Each swivelling caster of an indoor robot hangs from the plastic deck by this part. Measured down from the deck's underside, the caster's upper bearing starts at 4.4 mm. Its inner ring is 12.5 mm across, and the 26 mm barrel around it must turn freely. A 5/16-18 kingpin comes up through the bearings and reaches 7.05 mm above the underside. The deck has a 20 mm pocket, 8 mm deep, on the swivel axis. Round it are three blind 2.8 mm holes, equally spaced at 22 mm radius and 8 mm deep, for #6 x 9.5 mm thread-forming screws. The floor pushes up with 248 N, 40 mm off the axis in any direction, and wheels also push sideways. The robot has two casters, and 100 robots are built a year.

Side loads should not reach screws held in plastic, so a 19.9 mm boss, 7.5 mm high, fills the deck's pocket. It stops 0.5 mm short of the pocket's floor, and the plate seats on the deck.

The plate is a rounded triangle, 3.2 mm thick, just large enough for the three screws. That leaves 6.3 mm of each screw in the deck. Tilting about the plate's edge pulls the worst screw with 248 × 24/38 = 157 N. This holds for level floors, not for a run into a sill.

Below, a 12.2 mm nose stands 1.2 mm proud of the plate. It presses only on the bearing's inner ring and keeps the barrel clear.

The kingpin's thread runs through nose, plate and boss, 11.9 mm in all; the plate alone would give little more than two turns. All this is milled from one piece of 6061 aluminium.

The part in FreeCAD (millimetres):

```python
"""Caster plate."""

import FreeCAD as App
import Part
from FreeCAD import Vector
from math import cos, radians, sin

UNC_KINGPIN = (7.94, 1.411)
CLEAR_6 = 3.9
LEAD_IN = 0.5
PLATE_HOLE_R, PLATE_CORNER, PLATE_T = 22, 5, 3.2
PLATE_BOSS_D = 19.9
PLATE_BOSS_L = 7.5
PLATE_NOSE_D = 12.2
PLATE_H = 4.4


def polar(radius, angle):
    return Vector(radius * cos(radians(angle)), radius * sin(radians(angle)), 0)


PLATE_ANGLES = (-90, 30, 150)
PLATE_HOLES = [polar(PLATE_HOLE_R, a) for a in PLATE_ANGLES]


def caster_plate_outline():
    corners = [
        [hole + polar(PLATE_CORNER, a + turn) for turn in (-60, 0, 60)]
        for hole, a in zip(PLATE_HOLES, PLATE_ANGLES)
    ]
    edges = []
    for i, corner in enumerate(corners):
        following = corners[(i + 1) % len(corners)]
        edges.append(Part.Arc(*corner).toShape())
        edges.append(Part.LineSegment(corner[-1], following[0]).toShape())
    return Part.Face(Part.Wire(edges))


plate = caster_plate_outline().extrude(Vector(0, 0, -PLATE_T))

boss = Part.makeCylinder(PLATE_BOSS_D / 2, PLATE_BOSS_L)
top_edges = [e for e in boss.Edges if e.BoundBox.ZMin > PLATE_BOSS_L - 0.01]
boss = boss.makeChamfer(LEAD_IN, top_edges)

nose = Part.makeCylinder(PLATE_NOSE_D / 2, PLATE_H, Vector(0, 0, -PLATE_H))
plate = plate.multiFuse([boss, nose]).removeSplitter()

hole_bottom = Vector(0, 0, -PLATE_H - 1)
hole_length = PLATE_H + PLATE_BOSS_L + 2
holes = [Part.makeCylinder(UNC_KINGPIN[0] / 2, hole_length, hole_bottom)]
for hole in PLATE_HOLES:
    holes.append(Part.makeCylinder(CLEAR_6 / 2, hole_length, hole + hole_bottom))

result = plate.cut(holes)
Part.show(result)
```
